- Driving rotor of a five-stage dry Roots vacuum pump: 5,000 rpm, 1.15 N m, 2.3 N m at peak. Lengths run back from the housing's front face.
- Driven rotor, 44 mm away, turning 1:1 the other way: three round lobes of 11 mm radius, centred 19 mm from its axis, less 0.07 mm all round. No contact.
- Cast-iron chambers, bored 60.08 mm: 0–52, 62–94, 104–124, 134–148, 158–168 mm. Between them: 24 mm bores, with carbon rings bored 23.68 mm.
- Seal sleeves, bored 16.99 mm: from −2 and 202 mm outward.
- Bearings 17 × 35 × 10 mm with M17 × 1 nuts: one floats from −21.5 mm, one is fixed from 222.2 mm.
- Motor hub, 14 mm bore: −40 to −116 mm, 5 mm key, 25 mm long, centred at −85.
- Gear and splash disc, 14 mm bore: 240 to 256.7 mm, 5 mm key, 10 mm long, centred at 248.
- Damp air; rotor up to 50 K hotter than the housing.
- 300 a year.

Five sets of lobes must stay in phase, so shaft and lobes are one piece. Ductile iron grows like the cast-iron housing. The blank is sand-cast, then turned and ground, and the flanks are finished on five axes.

Each hollow is the envelope of the other rotor's lobe. This rotor is also cut back by 0.07 mm, which makes 0.14 mm between lobes. The tips measure 59.86 mm and clear the chambers by 0.11 mm.

Heat pushes the first lobe's front face forward by 222 × 50 × 11.5e-6 = 0.13 mm. Its front gap is therefore 0.20 mm, falling to 0.11 mm at the last stage. The rear gaps open with heat, so 0.08 mm is enough.

The necks are 23.6 mm, so that they run free in bores and rings. At the motor's keyway 11 mm of the 14 mm seat remain: 16 × 2,300 / (π × 11³) = 9 MPa at peak torque.

Both ends stop just short of the parts they carry, so that a washer and an M5 screw can clamp them. Thin nickel keeps rust off the lobes and necks. Journals, threads and seats are masked: 0.01 mm a side would use up the bearings' play.

The part in build123d (millimetres):

```python
"""Drive rotor."""

from itertools import accumulate
from math import cos, radians, sin, tan
from build123d import *

UP, DOWN, FRONT, BACK, RIGHT, LEFT = (0, 0, 1), (0, 0, -1), (0, -1, 0), (0, 1, 0), (1, 0, 0), (-1, 0, 0)
BELOW = (Align.CENTER, Align.CENTER, Align.MAX)
PITCH = {3: 0.5, 4: 0.7, 5: 0.8, 6: 1, 8: 1.25, 10: 1.5}


def polar(r, degrees):
    return r * cos(radians(degrees)), r * sin(radians(degrees))


CENTRES = 44
ROTOR_D = 60
LOBES = 3
LOBE_R = 11
NECK_D = 24
AXIS_X = CENTRES / 2
LOBE_RELIEF, NECK_GAP, FRONT_GAPS, REAR_GAP = 0.07, 0.2, (0.2, 0.17, 0.14, 0.12, 0.11), 0.08  # the relief comes off the true profile all round
STAGE_WIDTHS, PARTITION, END_WALL = (52, 32, 20, 14, 10), 10, 32
STAGES = [(end - PARTITION - w, end - PARTITION) for w, end in zip(STAGE_WIDTHS, accumulate(w + PARTITION for w in STAGE_WIDTHS))]
LOBE_SPANS = [(a + gap, b - REAR_GAP) for (a, b), gap in zip(STAGES, FRONT_GAPS)]
BLOCK_L = STAGES[-1][1] + END_WALL
JOURNAL_D = 17
SEAT_D = 14
SNUG, TIGHT, SLIDING = 0.005, 0.01, -0.03  # journals k5, gear seats m5, the motor's seat f7; of a C3 bearing's mean 0.018 of play the fit takes 0.007 and heat 0.005
UNDERCUT_AT, UNDERCUT_W, UNDERCUT_D = 30.5, 2, 15.4  # behind the M17 x 1 threads of the locknuts
CENTRE_D = 7
SHAFT_TAP = (5, 11)
SLEEVE_AT = 2
SHOULDER_AT = 40
LEAD_IN = 0.5
GEAR_W = 12
GEAR_AT = 42
GEAR_HUB = 1.5
SPLASH_T = 1.2
SPLASH_AT = GEAR_AT + GEAR_W + GEAR_HUB
KEY_W, GEAR_KEY, MOTOR_KEY = 5, (48, 10), (85, 25)  # DIN 6885 keys: middle, length
KEY_FLOOR = SEAT_D / 2 - 3
KEYWAYS = [(-MOTOR_KEY[0], MOTOR_KEY[1]), (BLOCK_L + GEAR_KEY[0], GEAR_KEY[1])]
STATOR_AT = 71
STACK_L = 45


def facing(way, x=0, y=0, z=0):
    """A place whose own z points that way; on upright faces its y points up."""
    across = {BACK: LEFT, RIGHT: BACK, LEFT: FRONT}.get(way, RIGHT)
    return Location(Plane((x, y, z), x_dir=across, z_dir=way))


def outline(plane, *points):
    """A polygon; a third number rounds that corner."""
    with BuildSketch(plane) as sketch:
        Polygon(*[p[:2] for p in points], align=None)
        for u, v, r in (p for p in points if len(p) > 2):
            fillet(sketch.vertices().sort_by_distance((u, v, 0))[0], r)
    return sketch.sketch


def turned(*points, mode=Mode.ADD):
    """Revolves a profile of radius and height about z."""
    revolve(outline(Plane.XZ, *points), Axis.Z, mode=mode)


def bore(places, d, depth):
    """Flat-bottomed or through holes, sunk from each place against its z."""
    with Locations(*places):
        Cylinder(d / 2, depth, align=BELOW, mode=Mode.SUBTRACT)


def drill(places, d, depth):
    """Blind holes that end in the drill's point."""
    bore(places, d, depth)
    with Locations(*places), Locations((0, 0, -depth)):
        Cone(0, d / 2, d / 2 / tan(radians(59)), align=BELOW, mode=Mode.SUBTRACT)


def tap(places, d, depth, drilled=None):
    """Blind coarse threads, drilled three pitches deeper unless that depth is given."""
    drill(places, round(d - PITCH[d], 1), drilled or depth + 3 * PITCH[d])
    bore(places, d, depth)


def lobe_profile(plane):
    """Three round lobes; each hollow is the envelope of the other rotor's lobe, all less half the running gap."""
    reach, step = ROTOR_D / 2 - LOBE_R, 360 / LOBES
    hollow = []
    for i in range(-10, 11):
        turn = step / 4 * i / 10
        centre = Vector(polar(CENTRES, turn)) - Vector(polar(reach, 2 * turn))
        hollow.append(centre + (Vector(polar(AXIS_X, turn)) - centre).normalized() * (LOBE_R + LOBE_RELIEF))
    with BuildSketch(plane) as sketch:
        with BuildLine():
            for k in range(LOBES):
                flank = [p.rotate(Axis.Z, (k + 0.5) * step) for p in hollow]
                ThreePointArc(hollow[-1].rotate(Axis.Z, (k - 0.5) * step), polar(ROTOR_D / 2 - LOBE_RELIEF, k * step), flank[0])
                Spline(*flank)
        make_face()
    return sketch.sketch


def shaft_end(face, way, long, fit):
    """The profile from an end face of the housing outward: neck, journal, relief, M17 x 1 thread, and a seat if the shaft goes on."""
    neck, journal, crest, relief, seat = NECK_D / 2 - NECK_GAP, (JOURNAL_D + SNUG) / 2, JOURNAL_D / 2, UNDERCUT_D / 2, (SEAT_D + fit) / 2
    points = [(neck, SLEEVE_AT - 0.3), (neck - 0.3, SLEEVE_AT), (journal, SLEEVE_AT), (journal, UNDERCUT_AT - 0.3), (journal - 0.3, UNDERCUT_AT), (relief, UNDERCUT_AT),
              (relief, UNDERCUT_AT + UNDERCUT_W), (crest, UNDERCUT_AT + UNDERCUT_W), (crest, SHOULDER_AT - 0.6), (crest - 0.6, SHOULDER_AT)]
    if long > SHOULDER_AT:
        points += [(seat, SHOULDER_AT), (seat, long - LEAD_IN), (seat - LEAD_IN, long)]
    return [(r, face + way * out) for r, out in (*points, (CENTRE_D / 2, long), (0, long - CENTRE_D / 2 / tan(radians(30))))]


def rotor(front, rear):
    """A shaft with its five rotors, along z from the housing's front face; gives the places of its two ends."""
    turned(*shaft_end(0, -1, front, SLIDING)[::-1], *shaft_end(BLOCK_L, 1, rear, TIGHT))
    for a, b in LOBE_SPANS:
        extrude(lobe_profile(Plane.XY.offset(a)), b - a)
    return [facing(DOWN, z=-front), facing(UP, z=BLOCK_L + rear)]


with BuildPart() as shaft:
    ends = rotor(STATOR_AT + STACK_L - 0.5, SPLASH_AT + SPLASH_T - 0.2)
    tap(ends, *SHAFT_TAP)
    for z, length in KEYWAYS:
        with BuildSketch(Plane(facing(BACK, 0, KEY_FLOOR, z))):
            SlotOverall(length, KEY_W, rotation=90)
        extrude(amount=KEY_W, mode=Mode.SUBTRACT)

result = shaft.part
```
